When a 100 A DC contactor opens, the arc leaves the fixed contact's tip and needs a conducting path up and over the blowout coil, whose turns reach 18 mm from their axis. From that axis, the path starts on a bracket's flat seat 23 mm away, facing forward and 25° down, with an M3 thread 8 mm along it; it ends on a steel ledge 14 mm above, with an M4 screw 28 mm behind. The fixed contact lies 26.5 mm from the axis in front of that seat, the arc chute is 22 mm wide inside, and the runner carries the arc only for moments at a time; 2,000 a year.

Copper carries the arc's foot with the least burning, and flat bar 19 × 3 mm needs only cutting, drilling and bending. At 19 mm wide it fills the chute but for 1.5 mm a side, so the arc has little room to slip past the edge.

The arch has an inside radius of 23 mm, which keeps it 5 mm off the coil's turns and gives the arc one smooth climb. A straight tail, 14 mm long, lies on the bracket's seat. At the back a reverse bend, with an inside radius of one thickness, brings the bar level on the ledge.

Only 0.5 mm separates the tail from the fixed contact, so its M3 screw is countersunk flush. The rear end has a plain 4.5 mm hole for the M4 screw, whose clearance takes up the spread of the bends.

The model, in OpenSCAD:

```openscad
/*
Arc runner. It arches over the blowout coil, from the bracket's seat behind the
fixed contact to the steel ledge, whose top is at HANGER_Z.
*/

$fn = 96;
eps = 0.01;

CLEAR_3 = 3.4;
CLEAR_4 = 4.5;
SINK = 2.24;  // countersink for ISO 10642, times the thread
RUNNER_R = 23;
RUNNER_T = 3;
RUNNER_W = 19;
RUNNER_ANGLE = 205;
RUNNER_TAIL = 14;
RUNNER_SINK = 8;
RUNNER_SCREW_Y = 28;
HANGER_Z = 14;

// A side-view point of a frame that stands at origin, tilted by angle.
function turned(point, angle, origin = [0, 0]) =
    origin + [point.x * cos(angle) - point.y * sin(angle),
              point.x * sin(angle) + point.y * cos(angle)];

function polar(length, angle, origin = [0, 0]) = turned([length, 0], angle, origin);

function runner_tail(r, along) = turned([r, along], RUNNER_ANGLE);

// Points of an arc from angle a up to, but without, angle b.
function arc(r, a, b, origin = [0, 0], steps = $fn) =
    [for (i = [0 : steps - 1]) polar(r, a + (b - a) * i / steps, origin)];

RUNNER_LIFT = asin((HANGER_Z + 2 * RUNNER_T) / (RUNNER_R + 2 * RUNNER_T));

outer_r = RUNNER_R + RUNNER_T;
turn_centre = polar(RUNNER_R + 2 * RUNNER_T, RUNNER_LIFT);
turn_steps = 24;

module side_view() {
    polygon(concat(
        [runner_tail(RUNNER_R, RUNNER_TAIL)],
        arc(RUNNER_R, RUNNER_ANGLE, RUNNER_LIFT),
        arc(2 * RUNNER_T, RUNNER_LIFT + 180, 270, turn_centre, turn_steps),
        [
            [turn_centre.x, HANGER_Z],
            [RUNNER_SCREW_Y + 5, HANGER_Z],
            [RUNNER_SCREW_Y + 5, HANGER_Z + RUNNER_T]
        ],
        arc(RUNNER_T, 270, RUNNER_LIFT + 180, turn_centre, turn_steps),
        arc(outer_r, RUNNER_LIFT, RUNNER_ANGLE),
        [runner_tail(outer_r, 0), runner_tail(outer_r, RUNNER_TAIL)]
    ));
}

// Countersunk hole, down from z = 0, with a 90 degree head.
module csk_hole(d, csk_d, depth) {
    translate([0, 0, -depth])
        cylinder(h = depth + eps, d = d);
    translate([0, 0, -csk_d / 2])
        cylinder(h = csk_d / 2 + eps, r1 = 0, r2 = csk_d / 2 + eps);
}

module runner_seat() {
    seat = runner_tail(outer_r, RUNNER_SINK);
    translate([0, seat.x, seat.y])
        rotate([RUNNER_ANGLE - 90, 0, 0])
            children();
}

difference() {
    rotate([90, 0, 90])
        linear_extrude(height = RUNNER_W, center = true)
            side_view();

    runner_seat()
        csk_hole(CLEAR_3, SINK * 3, 2 * RUNNER_T);

    translate([0, RUNNER_SCREW_Y, HANGER_Z - eps])
        cylinder(h = RUNNER_T + 2 * eps, d = CLEAR_4);
}
```
